This block carries a lathe tool on an AXA quick-change post; 5,000 are needed a year, for use in coolant and chips. Measured from mid-length, top face and front face, a 60 degree female dovetail runs top to bottom at the back, centred, its floor 15.7 mm behind the front, 9.6 to 9.8 deep, 25.40 to 25.65 between 6.35 pins; four M8 × 25 screws (last 7 mm unthreaded) enter from above at ±16.5 and ±30.5, 6 mm back, and an M10 × 1 × 45 stud with a 7 mm dog stands 35 proud at 0, 9 mm back. The screws clamp shanks lying lengthwise, square from 4.8 to 16 mm (free to stand out at the front) or round from 4.8 to 11.1, with up to 13 kN each; the stud seats with 10 kN, and cutting adds 1,000 N down, 25 mm past the end.

Four screws spread the tool opening with 52 kN, so strength decides the material: 42CrMo4, milled and tapped soft from flat bar, hardened to 45 HRC, blackened, then ground on the lands and in the dovetail.

The stud needs a 10 mm blind hole. A 1.5 mm floor under it puts the slot's roof at 11.5. The slot is 16.2 high for a 16 mm shank and 11.7 deep, because an 11.1 bar centred under the screws reaches 11.55. That leaves 4.0 to the dovetail floor, 3.7 where it is relieved, so the full-depth ends beside the dovetail carry most of the load: 52,000 × 12.55 / 1,042 mm³ in bending plus 52,000 / 456 mm² in tension gives 740 MPa against a yield near 1,300. Radii of 0.5 in the slot's rear corners guard against quench cracks.

A 135 degree groove, 4.6 wide, seats round bars yet lets square bits bridge it, the 4.8 one only just. Nicks in the dovetail corners let the grinding wheel run out.

CAD program (FreeCAD, mm):

```python
"""Body: x along the tool from mid-length, y down from the top face, z back from the front face."""

from math import radians, tan

import FreeCAD as App
import Part
from FreeCAD import Vector

LENGTH, HEIGHT, THICK = 76.2, 38.1, 25.4
CHAMFER, BREAK = 1.0, 0.5
DOVE_WIDTH, DOVE_DEPTH, DOVE_ANGLE, MOUTH, CORNER_R = 42.9, 9.7, 60, 34.8, 0.6
FLOOR_Z = THICK - DOVE_DEPTH
LIP_Z = FLOOR_Z + (DOVE_WIDTH - MOUTH) / 2 * tan(radians(DOVE_ANGLE))
BAND_WIDTH, RELIEF, NICK_WIDTH, NICK_R = 28, 0.3, 1, 0.2  # the middle band and the corner nicks lie RELIEF under the floor
ROOF_Y, SLOT_WIDTH, SLOT_DEPTH = 11.5, 16.2, 11.7
SLOT_ROOT = 0.5  # radius against quench cracks in the loaded corners
LEDGE_Y = ROOF_Y + SLOT_WIDTH
VEE_WIDTH, VEE_ANGLE = 4.6, 135
VEE_DEPTH = VEE_WIDTH / 2 / tan(radians(VEE_ANGLE / 2))
SCREW_XS, SCREW_Z = (-30.5, -16.5, 16.5, 30.5), 6
SCREW_D = 8
SINK = 0.3  # chamfer at the mouth of each thread
STUD_D = 10
STUD_PITCH = 1
STUD_Z = 9
STUD_DEPTH, TAP_DEPTH = 10, 8.5  # the dog is screwed tight on the floor of the blind hole


def prism(points, direction):
    """Extrude the closed polygon through the points."""
    return Part.Face(Part.makePolygon(points + points[:1])).extrude(direction)


def channel(half):
    """Symmetric channel along y, from the (x, z) points of its right half."""
    right = [Vector(x, 0, z) for x, z in half]
    left = [Vector(-x, 0, z) for x, z in reversed(half)]
    return prism(right + left, Vector(0, HEIGHT, 0))


def end_edges(shape):
    """Edges that lie in the two end planes, y = 0 and y = HEIGHT."""
    return [e for e in shape.Edges if abs(e.CenterOfMass.y - HEIGHT / 2) > HEIGHT / 2 - 0.01]


def long_edges(shape):
    """Edges that run along y from end to end."""
    return [e for e in shape.Edges if e.BoundBox.YLength > HEIGHT - 0.01]


box = Part.makeBox(LENGTH, HEIGHT, THICK, Vector(-LENGTH / 2, 0, 0))

# Dovetail with blunt lips; the chamfer of its rims runs round the corners
dovetail = channel([(DOVE_WIDTH / 2, FLOOR_Z), (MOUTH / 2, LIP_Z), (MOUTH / 2, THICK)])
corners = [e for e in long_edges(dovetail) if abs(e.CenterOfMass.x) > DOVE_WIDTH / 2 - 0.01]
dovetail = dovetail.makeFillet(CORNER_R, corners)
body = box.cut(dovetail).removeSplitter()
body = body.makeChamfer(BREAK, end_edges(body))

# Chamfers on the twelve outer edges
block = box.makeChamfer(CHAMFER, long_edges(box))
block = block.makeChamfer(CHAMFER, end_edges(block))
body = body.common(block).removeSplitter()

# A nick in each corner where the flank's grinding wheel runs out, broken lip edges and the relieved middle band
relief = channel([
    (BAND_WIDTH / 2, FLOOR_Z - RELIEF),
    (BAND_WIDTH / 2, FLOOR_Z),
    (DOVE_WIDTH / 2 - NICK_WIDTH, FLOOR_Z),
    (DOVE_WIDTH / 2 - NICK_WIDTH, FLOOR_Z - RELIEF),
    (DOVE_WIDTH / 2, FLOOR_Z - RELIEF),
    (DOVE_WIDTH / 2, FLOOR_Z),
    (MOUTH / 2, LIP_Z),
    (MOUTH / 2, THICK - BREAK),
    (MOUTH / 2 + BREAK, THICK),
])
nick_edges = [
    e for e in long_edges(relief)
    if e.CenterOfMass.z < FLOOR_Z - RELIEF + 0.01
    and abs(e.CenterOfMass.x) > DOVE_WIDTH / 2 - NICK_WIDTH - 0.01
]
relief = relief.makeFillet(NICK_R, nick_edges)
body = body.cut(relief).removeSplitter()

# Tool slot with broken edges, and the V-groove under the screws
slot_points = [
    (ROOF_Y - BREAK, 0),
    (ROOF_Y, BREAK),
    (ROOF_Y, SLOT_DEPTH),
    (LEDGE_Y, SLOT_DEPTH),
    (LEDGE_Y, SCREW_Z + VEE_WIDTH / 2),
    (LEDGE_Y + VEE_DEPTH, SCREW_Z),
    (LEDGE_Y, SCREW_Z - VEE_WIDTH / 2),
    (LEDGE_Y, BREAK),
    (LEDGE_Y + BREAK, 0),
]
slot = prism([Vector(-LENGTH / 2, y, z) for y, z in slot_points], Vector(LENGTH, 0, 0))
roots = [
    e for e in slot.Edges
    if e.BoundBox.XLength > LENGTH - 0.01
    and (e.CenterOfMass.z > SLOT_DEPTH - 0.01 or e.CenterOfMass.y > LEDGE_Y + VEE_DEPTH - 0.01)
]
slot = slot.makeFillet(SLOT_ROOT, roots)
body = body.cut(slot).removeSplitter()

# Tapped holes in the top face
inward = Vector(0, 1, 0)
holes = [(x, SCREW_Z, SCREW_D / 2, ROOF_Y) for x in SCREW_XS]
holes.append((0, STUD_Z, STUD_D / 2, TAP_DEPTH))
for x, z, radius, depth in holes:
    mouth = Vector(x, 0, z)
    body = body.cut(Part.makeCylinder(radius, depth, mouth, inward))
    body = body.cut(Part.makeCone(radius + SINK, radius, SINK, mouth, inward))
body = body.cut(Part.makeCylinder((STUD_D - STUD_PITCH) / 2, STUD_DEPTH, Vector(0, 0, STUD_Z), inward))

result = body.removeSplitter()
Part.show(result)
```
